Two knobs on a radio, one for volume and one for the wave band, show their setting against dots on the case, which makes 100,000 a year. Each goes on a 6 mm aluminium shaft with 18 splines, grooves 0.4 wide and 0.25 deep, split by a 1 mm slot over its last 7 mm. The shaft's tip stands 6.4 mm in front of the case's face. Round it the face has a recess 20.6 mm across and 1.5 deep, and the next knob's axis is 29 mm away. The setting must read in line with the shaft's slot. The knob is pushed on by hand, must stay on under a 15 N pull, and should look like polished metal.

A metal look at low cost points to moulded ABS with chrome plating. The skirt is 19.4 mm across, 0.6 mm clear of the recess, and the 17.8 mm grip has 16 flutes. The knob is hollow round its hub, with walls of about 2 mm, so that the outside doesn't sink.

The shaft springs only across its slot. A bore tight all round would also press where the shaft is stiff, and would be hard to push on. So the bore is relieved to 6.2 mm except for two lands, 1 mm wide and 5.91 apart, that squeeze the two halves together. Of eighteen small splines, two face the slot and the other sixteen carry the torque.

A dimple 5.6 mm from the axis, in line with the slot, is the pointer. The shaft's tip stops on a step 7.4 mm up the bore, which keeps the knob 0.5 mm off the recess's floor. At the loosest lands I estimate a 19 N hold, to be tested.

The model, in CadQuery:

```python
"""Pointer knob. With a dimple in line with its shaft's split, and splines in its bore. Its hub is whole, and presses only where the shaft's halves spring.
z = 0 is the skirt's open end, 1 mm behind the case's face, and z runs toward the front."""

import cadquery as cq
from math import radians, tan

KNOB_BASE = 1
SKIRT_D, SKIRT_H, GRIP_D, GRIP_H, KNOB_H, GRIP_DRAFT = 19.4, 3.5, 17.8, 11, 13, 3
FLUTES, FLUTE_R, FLUTE_DEEP, DIMPLE_AT, DIMPLE_D = 16, 1.9, 0.6, 5.6, 1.6
SHAFT_D = 6
SPLINES = 18
SPLINE_W = 0.4
SPLINE_DEEP = 0.25
KNOB_HUB_D, KNOB_CEILING, KNOB_LEAD_IN, GRIP_FIT = 9, 10.2, 1.3, 0.09
RELIEF_D, LAND_W = 6.2, 1  # a pointer knob's bore grips by two lands, across its shaft's split
BOARD_FRONT = 12
BOARD_T = 1.6
BOARD_BACK = BOARD_FRONT + BOARD_T
CONTROL_L = 20
KNOB_BORE_L = KNOB_BASE + CONTROL_L - BOARD_BACK


def slope(angle):
    return tan(radians(angle))


def peg(d, length, draft=0.6):
    """A drafted boss or core pin along z, d across at z = 0 and wider beyond."""
    return cq.Solid.makeCone(d / 2, d / 2 + length * slope(draft), length)


def tapered(width, length, start, end, draft=1):
    """A drafted block along z, width x length at end and larger toward start."""
    growth = 2 * abs(start - end) * slope(draft)
    return (
        cq.Workplane("XY", origin=(0, 0, end))
        .rect(width, length)
        .workplane(offset=start - end)
        .rect(width + growth, length + growth)
        .loft()
    )


def plain_knob():
    """A fluted shell, and a hub that is pushed on the shaft."""
    top_r = GRIP_D / 2 - (GRIP_H - SKIRT_H) * slope(GRIP_DRAFT)
    dome_h = KNOB_H - GRIP_H
    dome_r = (top_r**2 + dome_h**2) / (2 * dome_h)
    body = (
        cq.Workplane("XZ")
        .moveTo(0, 0)
        .lineTo(SKIRT_D / 2, 0)
        .lineTo(SKIRT_D / 2 - 0.05, SKIRT_H - 1)
        .radiusArc((GRIP_D / 2, SKIRT_H), -1.3)
        .lineTo(top_r, GRIP_H)
        .radiusArc((0, KNOB_H), -dome_r)
        .close()
        .revolve()
    )
    flute = (
        cq.Workplane("XY")
        .circle(FLUTE_R)
        .extrude(KNOB_H)
        .rotate((0, 0, 0), (0, 1, 0), -GRIP_DRAFT)
        .translate((0, 0, SKIRT_H + 0.1))
        .val()
    )
    flutes = (
        cq.Workplane("XY")
        .polarArray(GRIP_D / 2 + FLUTE_R - FLUTE_DEEP, 0, 360, FLUTES)
        .eachpoint(lambda loc: flute.moved(loc))
    )
    # cored out round the hub
    core = cq.Workplane("XY").circle(GRIP_D / 2 - 2).extrude(KNOB_CEILING, taper=GRIP_DRAFT)
    bore_r = (SHAFT_D - GRIP_FIT) / 2
    bore = cq.Workplane("XY").circle(bore_r).extrude(KNOB_BORE_L)
    lead_in = cq.Solid.makeCone(SHAFT_D / 2 + 0.3, bore_r, KNOB_LEAD_IN)
    # the shaft ends on this step
    step = cq.Solid.makeCone(
        SHAFT_D / 2 - 0.9, SHAFT_D / 2 - 1, 2.6, pnt=cq.Vector(0, 0, KNOB_BORE_L)
    )
    return (
        body.cut(flutes)
        .cut(core)
        .union(peg(KNOB_HUB_D, KNOB_CEILING))
        .cut(bore)
        .cut(lead_in)
        .cut(step)
    )


spline = tapered(
    2 * SPLINE_DEEP - 0.15, SPLINE_W - 0.15, KNOB_BORE_L, KNOB_LEAD_IN, draft=0.6
).val()
splines = (
    cq.Workplane("XY")
    .polarArray(SHAFT_D / 2, 180 / SPLINES, 360, SPLINES)
    .eachpoint(lambda loc: spline.moved(loc))
)
relief = (
    cq.Workplane("XY")
    .circle(RELIEF_D / 2)
    .extrude(KNOB_BORE_L)
    .cut(
        cq.Workplane("XY").box(
            2 * RELIEF_D, LAND_W, KNOB_BORE_L, centered=(True, True, False)
        )
    )
)
dimple = cq.Workplane("XY", origin=(0, DIMPLE_AT, KNOB_H - 0.35)).sphere(DIMPLE_D / 2 + 0.2)

result = plain_knob().cut(relief).cut(dimple).union(splines)
```
